Two of these give a 200 g cat robot its grip on wood, tile and laminate. The tyre goes on a hard plastic hub and must come off only when someone means it to.

From the wheel's axis and mid-plane: the hub's rim is 24 mm across and 5.4 mm wide, with a raised bead round the middle, 25.2 mm across and 1.2 mm wide. The wheel runs in a well of 15.1 mm radius and 6.4 mm width, and cat hair will be in there with it. The robot's free rollers reach 13.2 mm below this axis. The tyre must reach at least 1 mm lower, or the rollers will take its weight. Each tyre normally carries about 1 N and pulls 0.35 N; a hand can press it with 50 N. It also has to bite on the edge of a 2 mm floor strip. 60,000 a year.

Pulling 0.35 N with 1 N on the wheel needs a friction coefficient of 0.35, and a strip's edge needs more, so the tread is a soft TPE. It is moulded as a plain ring.

It is moulded 29 mm across, and the stretch onto the rim brings it to about 29.4 mm, as the TPE keeps its volume. On the hub it so reaches 14.7 mm below the axis, 1.5 mm lower than the rollers, and keeps 0.4 mm of room in the well. Its width matches the rim's 5.4 mm.

The bore is 23.5 mm for a 24 mm rim, so the tyre is stretched by 2% and holds itself. A groove inside sits over the hub's bead and stops it walking off sideways, without glue.

The tread has a middle groove, 0.8 mm wide, and 64 cross slots on each side, 0.45 mm wide and staggered by half a pitch. All are 0.3 mm deep, and the small blocks give edges to catch on a strip. The mould parts in the middle groove, so the flash stays off the floor, and the soft ring is stripped off the core.

The model, in CadQuery:

```python
"""Tyre."""

import cadquery as cq

TYRE_D = 29
TYRE_W = 5.4
TREAD_BLOCKS = 64
RIM_D = 24

r, half, bore_r = TYRE_D / 2, TYRE_W / 2, RIM_D / 2 - 0.25  # stretched onto the rim

section = (
    cq.Sketch()
    .push([((bore_r + r) / 2, 0)])
    .rect(r - bore_r, TYRE_W)
    .reset()
    .vertices(">X")
    .fillet(1.2)
    .reset()
    .push([(r, 0)])
    .rect(0.6, 0.8, mode="s")
    .reset()
    .push([(RIM_D / 2, 0)])
    .rect(1.2, 1.2, mode="s")  # sits on the hub's bead
    .reset()
)
tyre = cq.Workplane("XZ").placeSketch(section).revolve(360, (0, 0, 0), (0, 1, 0))

for side in (-1, 1):
    grooves = (
        cq.Workplane("XY", origin=(0, 0, min(side * 0.4, side * half)))
        .polarArray(r, 90 / TREAD_BLOCKS * (2 + side), 360, TREAD_BLOCKS)
        .rect(0.6, 0.45)
        .extrude(half - 0.4)
    )
    tyre = tyre.cut(grooves)

result = tyre
```
